Between squeezes a caulking gun must hold its push rod against the sealant's pressure, and let it go under the thumb.

Datum: rod axis at the lever's hole; x rearward, z up, mm.
- Rod: 8 across, about 30 HRC, pushed rearward by 600 N, 1,200 N at worst.
- Frame seat: a flat at (0.5, 15.5), sloped 20°, takes the reaction from behind. The notch over it has its roof at z = 20.2 and its front wall at x = −6.8.
- A frame web 9 wide, flaring to 9.6 at the lever's rear face, crosses the lever's plane from z = 9 up. Its lower edges are sharp.
- A 9 N spring, 10.2 across, presses on the front face round the rod.
- A screw head at z = −18.5 stops the lever square.
- The thumb pushes forward from below; a hand spur stands at z = −54. Wanted: at most 50 N at 600 N of thrust.
- It must hold at friction 0.17. 100,000 a year.

A tilting plate holds the rod at any point with no teeth. I stamp it from 2.8 mm C45 and harden it to bite the softer rod. The 8.1 mm hole gives 2° of tilt and puts the gripping edges 3.1 mm apart. With the seat at 15.5 mm, the lever locks from a friction of 3.1/(2 × 15.5) = 0.1.

The top curls forward into a lip whose rounded back rocks on the seat. A fork 10.2 mm wide clears the sides of the frame's web by 0.3 mm. Its corners are rounded to only 1 mm, which leaves about 0.2 mm of air at the web's sharp lower edges; 2 mm corners would run about 0.2 mm into them. The lever is 23 mm wide at the rod, for strength beside the hole, and narrows to a 15 mm thumb tab, bent 18° with rounded corners.

The thumb target is missed. I estimate 85 N at 600 N of thrust, with the thumb about 43 mm from the seat. Reaching 50 N needs 43 × 85/50 = 73 mm, which would run into the hand spur. Unloaded, it takes about 4 N.

The model, in CadQuery:

```python
"""Release lever. Upright about the middle of its hole: a forked lip under the frame's nose, and a thumb tab."""

import math

import cadquery as cq


def both_sides(side):
    """The corners of an outline that is symmetric about its upright axis, from those of its right side."""
    return side + [(-x, y) for x, y in reversed(side)]


LEVER_T = 2.8
LEVER_HOLE, LEVER_W, TAB_W = 8.1, 23, 15
LEVER_WAIST, WAIST_R = [(TAB_W / 2, -17), (LEVER_W / 2, -5)], 10
LEVER_TIP_R, LIP_CORNER_R, FORK_W, FORK_R, FORK_Z = 6, 1.5, 10.2, 1, 8.4  # FORK_R clears the web's sharp lower edges
LEVER_UP, LEVER_DOWN = 13.3, 21.5
LIP_R, LIP_ANGLE, LIP_L = 4.3, 38, 2.9
TAB_R, TAB_ANGLE, TAB_L = 9, 18, 7.5


def lip_bend_end(radius):
    """Where the lip's bend ends, at a radius from the centre of the bend."""
    a = math.radians(LIP_ANGLE)
    return (-LIP_R - LEVER_T / 2 + radius * math.cos(a), LEVER_UP + radius * math.sin(a))


def tab_bend_end(radius):
    """Where the tab's bend ends, at a radius from the centre of the bend."""
    a = math.radians(TAB_ANGLE)
    return (TAB_R + LEVER_T / 2 - radius * math.cos(a), -LEVER_DOWN - radius * math.sin(a))


# the bent strip, seen from its edge
strip = (
    cq.Workplane("XZ")
    .moveTo(LEVER_T / 2, -LEVER_DOWN)
    .lineTo(LEVER_T / 2, LEVER_UP)
    .tangentArcPoint(lip_bend_end(LIP_R + LEVER_T), relative=False)
    .polarLine(LIP_L, 90 + LIP_ANGLE)
    .polarLine(LEVER_T, 180 + LIP_ANGLE)
    .polarLine(LIP_L, LIP_ANGLE - 90)
    .tangentArcPoint((-LEVER_T / 2, LEVER_UP), relative=False)
    .lineTo(-LEVER_T / 2, -LEVER_DOWN)
    .tangentArcPoint(tab_bend_end(TAB_R + LEVER_T), relative=False)
    .polarLine(TAB_L, TAB_ANGLE - 90)
    .polarLine(LEVER_T, TAB_ANGLE)
    .polarLine(TAB_L, 90 + TAB_ANGLE)
    .tangentArcPoint((LEVER_T / 2, -LEVER_DOWN), relative=False)
    .close()
    .extrude((LEVER_W + 1) / 2, both=True)
)

# the outline, seen from the front, with a rounded waist
outline = (
    cq.Workplane("YZ")
    .polyline(both_sides([(TAB_W / 2, -2 * LEVER_DOWN), *LEVER_WAIST, (LEVER_W / 2, 2 * LEVER_UP)]))
    .close()
    .extrude(LEVER_W, both=True)
    .edges("|X")
    .filter(lambda e: abs(e.Center().z) < LEVER_DOWN)
    .fillet(WAIST_R)
)

fork = (
    cq.Workplane("YZ")
    .center(0, FORK_Z + FORK_W)
    .rect(FORK_W, 2 * FORK_W)
    .extrude(LEVER_W, both=True)
    .edges("|X")
    .fillet(FORK_R)
)
hole = cq.Workplane("YZ").circle(LEVER_HOLE / 2).extrude(LEVER_W, both=True)

lever = strip.intersect(outline)
lever = lever.faces("<Z").edges("not |Y").fillet(LEVER_TIP_R)
lever = lever.faces(">Z").edges("not |Y").fillet(LIP_CORNER_R)
lever = lever.cut(hole).cut(fork)

result = lever
```
